A driver shifts a truck gearbox with this lever, pushing its knob fore and aft with up to 150 N, 375 mm above the pivot. The pivot is a 42.2 mm bore that closes at 45° above, where a spring presses the lever's ball home, and heights run from the ball's centre: the opening above it is 27 mm wide at 16 to 17 mm and widens to 31 mm at 25 mm, a spring washer below has a 36 mm hole at -42 mm, and an 8 mm pin reaches in from the right to 17 mm from the centre, to keep the lever from turning. At -115 mm the lever works in slots 16.8 mm wide, moving 13 mm fore and aft and 19 mm to one side; above, a rubber dust boot grips 22 mm from 40 to 59 mm, a valve clamps round 22 mm from 252 to 302 mm and an M12 knob seats at 354 mm. The upper part stands in a dusty cab floor, the lower in oil mist, and 1,500 levers are needed a year.

Balls and rod in one piece suit a drop forging. It is 42CrMo4, tempered, with a hardened tip, a ground pivot ball and zinc plating against rust.

The rod is 22 mm where the valve clamps, but only 18 mm near the pivot. With both swings together the lever leans 11.5°, which moves it 5.1 mm sideways at the top of the opening. An 18 mm neck then reaches 14.3 mm from the centre, inside the 15.5 mm radius; 22 mm would reach 16.3 mm and hit. The narrowest part of the opening is closer: at 17 mm the neck reaches 12.7 mm, inside a radius of 13.5 mm.

The neck is weakest where it leaves the 42 mm ball: 150 N × 356 mm over an 18 mm section makes 93 MPa.

Below, the rod tapers to 12 mm above a 16 mm tip ball, which has 0.8 mm of play in the slots at any angle. A slot 8.2 mm wide and 6 mm deep in the pivot ball takes the pin: the lever can tilt both ways, but not turn.

The model, in CadQuery:

```python
"""Lever. Z runs up from the gearbox's main axis, so the pivot's centre, from which the brief counts heights, is at Z = 268; X points to the rear, Y to the right."""

import cadquery as cq

GASKET = 0.5
EDGE = 0.8
TOP = 168
HOUSING_Z = (TOP + GASKET, TOP + GASKET + 12)
TIP_D = 16
TIP_Z = 153
TOWER_Z = (HOUSING_Z[1] + GASKET, 193, 276, 293)
PIVOT_Z = 268
PIVOT_D = 42
PIVOT_PIN = 8
CLIP_Z = 224
LEVER_D = 22
LEVER_TOP = 640

LEVER_NECK, FINGER_D, KNOB_THREAD = 18, 12, (12, 18)
PIN_SLOT = PIVOT_PIN + 0.2, PIVOT_D / 2 - 6  # width, floor
KNOB_Z = LEVER_TOP - KNOB_THREAD[1]

# half section (r, z), from the finger up to the knob thread
profile = [
    (0, TIP_Z),
    (FINGER_D / 2, TIP_Z),
    (FINGER_D / 2, TIP_Z + 15),
    (LEVER_NECK / 2, CLIP_Z),
    (LEVER_NECK / 2, TOWER_Z[3] + 6),
    (LEVER_D / 2, TOWER_Z[3] + 12),
    (LEVER_D / 2, KNOB_Z - EDGE),
    (LEVER_D / 2 - EDGE, KNOB_Z),
    (KNOB_THREAD[0] / 2 - 1.3, KNOB_Z),
    (KNOB_THREAD[0] / 2 - 1.3, KNOB_Z + 4),
    (KNOB_THREAD[0] / 2, KNOB_Z + 4),
    (KNOB_THREAD[0] / 2, LEVER_TOP - EDGE),
    (KNOB_THREAD[0] / 2 - EDGE, LEVER_TOP),
    (0, LEVER_TOP),
]

lever = cq.Workplane("XZ").polyline(profile).close().revolve(360, (0, 0, 0), (0, 1, 0))

for z, d in ((TIP_Z, TIP_D), (PIVOT_Z, PIVOT_D)):
    lever = lever.union(cq.Workplane("XY", origin=(0, 0, z)).sphere(d / 2))

# the pivot pin runs in this slot
slot = cq.Workplane("XY", origin=(0, PIN_SLOT[1], PIVOT_Z)).box(
    PIN_SLOT[0], PIVOT_D, PIVOT_D, centered=(True, False, True)
)

result = lever.cut(slot)
```
